When a stone lifts a rubber track ahead of its sprocket, the guide horns can wander outward. Please design a guard that stops them.

It hangs from the underside of the side beam, at the beam's rear end. Take that underside as z 0, the track's middle as y 0 and the beam's end as x 0, with x forward. The beam is 50 wide. At rest the horns' tips pass at z −52, with their outer faces at y 24; at the roots, z −84, these faces stand at y 28. A road wheel's rim begins at x 46 and lies outside y 31.

One track link can push outward with 250 N. Mud and stones are normal. Quantity: 400 a year.

An angle of 3 mm S235, laser cut and bent once, does the job: one leg lies under the beam for welding and the other hangs outside the horns.

The hanging leg's inner face is at y 30, 2 mm outside the horns' roots and 6 outside their tips. It ends at z −40, so it stays 12 mm above the horns in normal running and acts only once the track has lifted by that much. The guard is 40 mm long and stops 6 mm short of the wheel.

At the leg's lower edge, 250 N on a lever of about 37 mm bends a section of 40 × 3 at some 155 MPa, against a yield of 235. The lower corners are rounded to 8 mm.

CAD program (FreeCAD, mm):

```python
"""Track guard. Welded under the beam; its hanging leg keeps the horns in line ahead of the sprocket.

X = 0 is the guard's middle, 20 ahead of the beam's end; Y and Z are the brief's.
"""

import FreeCAD as App
import Part
from FreeCAD import Vector

SHEET = 3
GUARD, GUARD_V, GUARD_CORNER = 40, 30, 8  # the square under the beam's rear end hangs outside the horns


def strip(points, thickness):
    """The section of a sheet folded along a middle line, with an inside radius of one thickness."""
    start, corner, end = points
    u = (start - corner).normalize()
    v = (end - corner).normalize()
    diagonal = (u + v).normalize()
    centre = corner + (u + v) * (1.5 * thickness)
    half = thickness / 2
    inner, outer = thickness, 2 * thickness

    # outside of the fold, from start to end
    a, b = start - v * half, centre - v * outer
    c, d = centre - u * outer, end - u * half
    # inside of the fold, back from end to start
    e, f = end + u * half, centre - u * inner
    g, h = centre - v * inner, start + v * half

    edges = [
        Part.LineSegment(a, b).toShape(),
        Part.Arc(b, centre - diagonal * outer, c).toShape(),
        Part.LineSegment(c, d).toShape(),
        Part.LineSegment(d, e).toShape(),
        Part.LineSegment(e, f).toShape(),
        Part.Arc(f, centre - diagonal * inner, g).toShape(),
        Part.LineSegment(g, h).toShape(),
        Part.LineSegment(h, a).toShape(),
    ]
    return Part.Face(Part.Wire(edges))


GUARD_LINE = [
    Vector(-GUARD / 2, 0, -SHEET / 2),
    Vector(-GUARD / 2, GUARD_V + SHEET / 2, -SHEET / 2),
    Vector(-GUARD / 2, GUARD_V + SHEET / 2, -GUARD),
]

part = strip(GUARD_LINE, SHEET).extrude(Vector(GUARD, 0, 0))
corners = [
    e for e in part.Edges
    if abs(e.CenterOfMass.z + GUARD) < 1e-3 and abs(abs(e.CenterOfMass.x) - GUARD / 2) < 1e-3
]
part = part.makeFillet(GUARD_CORNER, corners)

result = part
Part.show(result)
```
